Inside a rolling robot, each half of the pendulum swings on a pair of ball bearings, 25 × 37 × 7 mm, which slide onto a 25 mm journal. I need the piece that keeps their inner rings 17 mm apart.

The inner rings are 28.8 mm across outside. The outer rings begin at 28.9 mm and turn against them, so nothing may touch those. A separate 17 mm sleeve with a 33.5 mm bore stands between the outer rings and turns with them.

A cap on the journal's end clamps the inner rings and your piece together with up to 3 kN. The place is dry and sealed. The piece has to slide on by hand during assembly. Four a year.

This is a plain tube, turned from 6061 bar, 17 mm long to match the sleeve round it.

The bore is 25.2 mm, so it slides over the 25 mm journal and leaves the locating to the bearings. The outside is 28.5 mm: 0.3 mm under the inner rings, so it cannot rub on the outer ones, and 2.5 mm clear of the turning sleeve all round.

That leaves a wall of only 1.65 mm, which decides the edges. A usual 0.5 mm chamfer on both sides would cut the end face to 0.65 mm wide. I break the edges by 0.2 mm and keep 1.25 mm. The face is then 105 mm², and 3 kN presses on it with 28 MPa, which aluminium carries easily.

The model, in CadQuery:

```python
"""Bearing spacer."""

import cadquery as cq

SPACER_L = 17
SPACER_D = 28.5
SPACER_BORE = 25.2
SPACER_EDGE = 0.2

# The tube with its four edges broken
spacer = (
    cq.Workplane("XY")
    .circle(SPACER_D / 2)
    .circle(SPACER_BORE / 2)
    .extrude(SPACER_L)
    .faces("<Z or >Z")
    .edges()
    .chamfer(SPACER_EDGE)
)

result = spacer
```
